- Job: makes the bent neck of a robot's welding torch exchangeable. It passes 350 A from torch body to neck and brings the wire back to the same point.
- Neck: copper tube, 16 mm outside, permanently joined to this part.
- Datum: the torch body's front face and axis. The body has a conical socket, 23 mm wide at the face, 14 mm deep, narrowing at 10° to the axis. Behind it a 16.1 mm bore takes the neck's end; its floor is 22.5 mm behind the face.
- A 3 mm dowel stands 4 mm out of the face, 14.5 mm from the axis. It sets the neck's angle.
- A union nut, 34.5 mm clear inside, pulls the part in. Its floor presses 5 mm ahead of the face.
- Hot from the arc.
- 300 a year, plus spares.

The current must cross a joint that is opened often, so the contact has to be tight each time. The cone does that, provided nothing else touches first. I put the collar's underside 1 mm ahead of the body's face, so the nut's whole pull goes into the taper. About 13 mm of cone at a mean 20.7 mm gives roughly 860 mm², or 0.4 A/mm² at 350 A.

Brass conducts well, turns cleanly and takes silver solder. The bore is 16.06 mm, which leaves a thin gap for solder round the neck. Cone and bore are turned in one chucking, because any error between them would swing the wire tip.

The collar is 33 mm across and 4 mm thick, and passes inside the nut's thread. A milled notch, 3.03 mm wide and open to the outside, drops over the dowel. It is soldered in a jig with the notch in the plane of the neck's bend, on the bend's outer side. The jig also sets the neck's end 9 mm beyond the cone's tip. That is 22 mm behind the body's face and 0.5 mm short of the bore's floor, so the neck takes none of the nut's pull.

The model, in CadQuery:

```python
"""Neck cone. Silver-soldered to the neck in a jig, with its notch in the plane of the bend.

Z is the torch's axis and points out of the body; the body's front face is at Z = 150, and the dowel is on +X.
"""

import math
import cadquery as cq

SLIP = 0.03  # what the notch is wider than the dowel
TORCH_L = 150
NECK_D = 16
CONE_D, CONE_L, CONE_TAPER, CONE_COLLAR, CONE_COLLAR_Z = 23, 14, 10, 33, (151, 155)  # the neck's cone carries the welding current
KEY_D = 3
NECK_KEY_X = 14.5


def on_cone(z):
    """A corner on the cone by which the neck sits in the torch body."""
    return CONE_D / 2 + (z - TORCH_L) * math.tan(math.radians(CONE_TAPER)), z


inner, collar, (under, top), tip = NECK_D / 2 + 0.03, CONE_COLLAR / 2, CONE_COLLAR_Z, TORCH_L - CONE_L + 1

notch = (
    cq.Workplane("XY", origin=(0, 0, under))
    .center(NECK_KEY_X + 5.5, 0)
    .slot2D(15, KEY_D + SLIP)
    .extrude(top - under)
)

cone = (
    cq.Workplane("XZ")
    .polyline([(inner, tip), on_cone(tip), on_cone(under), (collar, under), (collar, top), (inner, top)])
    .close()
    .revolve(360, (0, 0), (0, 1))
    .cut(notch)
)

result = cone
```
